Grease or sealant at up to 5 bar reaches a dispensing pump through this block, which joins the hose to the pump's side. The hose has a 1/4 NPT male fitting.

Zero is the port's axis, on the pump's flat side face.
- **Pump:** a 16.4 mm seat, 5.3 mm deep, with a 16 x 1.5 O-ring in an 18.4 mm gland at its mouth, and an 11 mm passage beyond. The flat face ends in an arc, 14.5 mm below the axis in the middle and 10.8 mm at 16 mm to either side.
- **Carrying tab:** underside 25 mm above the axis, 32.3 wide, standing out 11.2. Two M6 screws come down through it at ±9.75, 5.35 mm out from the pump's face, and reach 11 mm below it.

The tab alone must set the block's height. Pressure pushes the block off with 133 N. Make 300 a year, for wet surroundings.

The tab sets the height, so the seal must not. A 16 mm spigot, 5 mm long, enters the 16.4 mm seat with 0.2 mm of float a side, and the O-ring takes up the difference.

The block is milled from 6061-T6 and anodised. It is as wide and thick as the tab, 32.3 x 11.2 mm. Its foot follows the arc where the pump's flat face ends, so no edge overhangs.

The taper thread is 10 mm deep and leads into a 10.8 mm passage, about as wide as the pump's. This leaves 2.6 mm of wall in the spigot.

The 133 N acts 25 mm below the tab and makes 3.3 N m. About the block's front edge, 5.85 mm from the screws, this is 570 N for the two M6. Their threads are 13 mm deep, and the drilled holes end 7.5 mm above the port's axis, clear of its thread.

The part in build123d (millimetres):

```python
"""Inlet block. Built along its port: z = 0 lies on the pump body, and the spigot points up."""

from math import radians, sqrt, tan
from build123d import *

SIDE = 42.3
HALF = SIDE / 2
LEAD_IN = 0.5  # chamfer at the spigot's end, and radius of the outline's corners
TAB_W, TAB_OUT = 32.3, 11.2
TAB_SCREW_X = 9.75
TAB_SCREW_OUT = 5.35
BODY_H, CONE_ANGLE = 43.6, 34
PORT_DEPTH = 25
PORT_D = 13.48
PORT_TAPER = 1 / 16
PORT_THREAD_L = 10
PORT_END_D = PORT_D - PORT_TAPER * PORT_THREAD_L  # the thread is cut tapered, and drawn plain at its small end's size
PORT_SINK_D = 14.2
PORT_BORE = 10.8
INLET_SPIGOT_D = 16
INLET_SPIGOT_L = 5
TAB_THREAD_L = 13
TAB_DRILL_L = 16
NUT_D = 30
UP = (Align.CENTER, Align.CENTER, Align.MIN)


def drill_point(d, angle=118):
    """Length of a drill's cone."""
    return d / 2 / tan(radians(angle / 2))


def cone_depth(radius):
    """How far below the pump body's top its coned underside lies at that radius."""
    return BODY_H - (radius - NUT_D / 2) * tan(radians(CONE_ANGLE))


def turned(*corners):
    """Half section of a round piece, from its corners as (diameter, z)."""
    with BuildSketch(Plane.XZ, mode=Mode.PRIVATE) as half:
        Polygon(*[(d / 2, z) for d, z in corners], align=None)
    return half.sketch


def tapped(d, pitch, thread_l, drill_l):
    """The room of a blind tapped hole that goes down from z = 0."""
    core = d - pitch
    with BuildPart(mode=Mode.PRIVATE) as hole:
        revolve(turned((0, 0), (d, 0), (d, -thread_l), (core, -thread_l), (core, -drill_l), (0, -drill_l - drill_point(core))), Axis.Z)
    return hole.part


def inlet_outline():
    """The inlet block's face about its port; the foot follows the edge of the pump body's cone."""
    side = TAB_W / 2
    corner, middle = PORT_DEPTH - cone_depth(sqrt(side ** 2 + HALF ** 2)), PORT_DEPTH - cone_depth(HALF)
    with BuildSketch(mode=Mode.PRIVATE) as outline:
        with BuildLine():
            Polyline((side, corner), (side, PORT_DEPTH), (-side, PORT_DEPTH), (-side, corner))
            ThreePointArc((-side, corner), (0, middle), (side, corner))
        make_face()
        fillet(outline.vertices(), LEAD_IN)
    return outline.sketch


with BuildPart() as block:
    extrude(mirror(inlet_outline(), Plane.XZ, mode=Mode.PRIVATE), TAB_OUT, dir=(0, 0, -1))
    Cylinder(INLET_SPIGOT_D / 2, INLET_SPIGOT_L, align=UP)
    chamfer(block.edges().sort_by(Axis.Z)[-1], LEAD_IN)
    with Locations(Plane(origin=(0, 0, -TAB_OUT), z_dir=(0, 0, -1))):
        CounterSinkHole(PORT_BORE / 2, PORT_SINK_D / 2, counter_sink_angle=90)
        CounterBoreHole(PORT_BORE / 2, PORT_END_D / 2, PORT_THREAD_L)
    with Locations(Plane.XZ.offset(PORT_DEPTH)), Locations((-TAB_SCREW_X, -TAB_SCREW_OUT), (TAB_SCREW_X, -TAB_SCREW_OUT)):
        add(tapped(6, 1, TAB_THREAD_L, TAB_DRILL_L), mode=Mode.SUBTRACT)

result = block.part
```
